A spur pair in a robot's wrist slows the forearm-roll motor by exactly 1.5 to 1. You design the larger gear; the pinion will be cut to match your teeth. The two axes are 55 mm apart.

The gear sits on a hollow reducer input. Its seat is 42.01 mm in diameter and 14 mm long, between a 45 mm shoulder and a circlip, with a 5 × 5 × 12 key sunk 3 mm at mid-length. The chamber round the shaft is 166 mm across and holds gear oil.

At the joint's peak the gear passes 26 N m, in both directions, and it turns at up to 4,400 rpm. One per robot, 300 robots a year.

With a 55 mm centre distance and a ratio of 1.5, the pitch diameters are 44 and 66 mm. Module 2 gives whole numbers of teeth, 22 and 33. Module 1 would too, but with teeth half as thick.

The tooth force is 26 N m / 0.033 m = 790 N. Over the full 14 mm of the seat that bends the tooth roots to roughly 70 MPa, so strength is ample. Wear at 4,400 rpm, with reversals, is what asks for hard flanks. I use 16MnCr5: turned, broached, hobbed, case-hardened and ground.

The gear is a plain disc, because shoulder and circlip hold it on both faces and a hub would not fit between them. The bore is 41.99 mm, 0.02 mm tight on its seat, so friction carries the torque and the key backs it up. Between the keyway and the tooth roots 7 mm of metal remains.

The model, in CadQuery:

```python
"""A4 gear."""

import math
import cadquery as cq

K5 = 0.01
LEAD_IN = 0.5
KEY_W, KEY_SUNK = 5, 3  # DIN 6885 A
SPUR_MODULE = 2
SPUR_TEETH = 33
SPUR_FACE = 14


def polar(r, angle):
    return r * math.cos(math.radians(angle)), r * math.sin(math.radians(angle))


def key_top(d, w, sunk):
    """From the axis to the bottom of a hub's keyway."""
    return d / 2 + min(w, 8) - sunk + 0.3


BORE = 42
TIGHT = K5  # the bore is ground so much under size
PRESSURE_ANGLE, BACKLASH = math.radians(20), 0.08


def half_tooth(module, teeth, r):
    """Half the angle, in degrees, that an involute tooth spans at a radius."""
    base = module * teeth / 2 * math.cos(PRESSURE_ANGLE)
    roll = math.acos(min(base / r, 1))
    return math.degrees((math.pi / 2 - BACKLASH / module) / teeth + math.tan(PRESSURE_ANGLE) - PRESSURE_ANGLE - math.tan(roll) + roll)


def teeth_outline(module, teeth):
    tip, root = module * (teeth / 2 + 1), module * (teeth / 2 - 1.25)
    foot = max(root, module * teeth / 2 * math.cos(PRESSURE_ANGLE))
    flank = [(r, half_tooth(module, teeth, r)) for r in (foot, 0.55 * foot + 0.45 * tip, tip)]
    step, half_foot = 360 / teeth, flank[0][1]
    outline = cq.Workplane("XY").moveTo(*polar(root, -half_foot))
    for k in range(teeth):
        at = 360 * k / teeth
        rise, fall = [[polar(r, at + way * half) for r, half in flank] for way in (-1, 1)]
        if foot > root:
            outline = outline.lineTo(*rise[0])
        outline = (
            outline.threePointArc(rise[1], rise[2])
            .threePointArc(polar(tip, at), fall[2])
            .threePointArc(fall[1], fall[0])
        )
        if foot > root:
            outline = outline.lineTo(*polar(root, at + half_foot))
        outline = outline.threePointArc(polar(root, at + step / 2), polar(root, at + step - half_foot))
    return outline.close()


wheel = teeth_outline(SPUR_MODULE, SPUR_TEETH).extrude(SPUR_FACE)

r = (BORE - TIGHT) / 2
bore = (
    cq.Workplane("XZ")
    .polyline([
        (0, 0),
        (r + LEAD_IN, 0),
        (r, LEAD_IN),
        (r, SPUR_FACE - LEAD_IN),
        (r + LEAD_IN, SPUR_FACE),
        (0, SPUR_FACE),
    ])
    .close()
    .revolve(360, (0, 0, 0), (0, 1, 0))
)
keyway = cq.Workplane("XY").box(
    key_top(BORE, KEY_W, KEY_SUNK), KEY_W, SPUR_FACE, centered=(False, True, False)
)

result = wheel.cut(bore).cut(keyway)
```
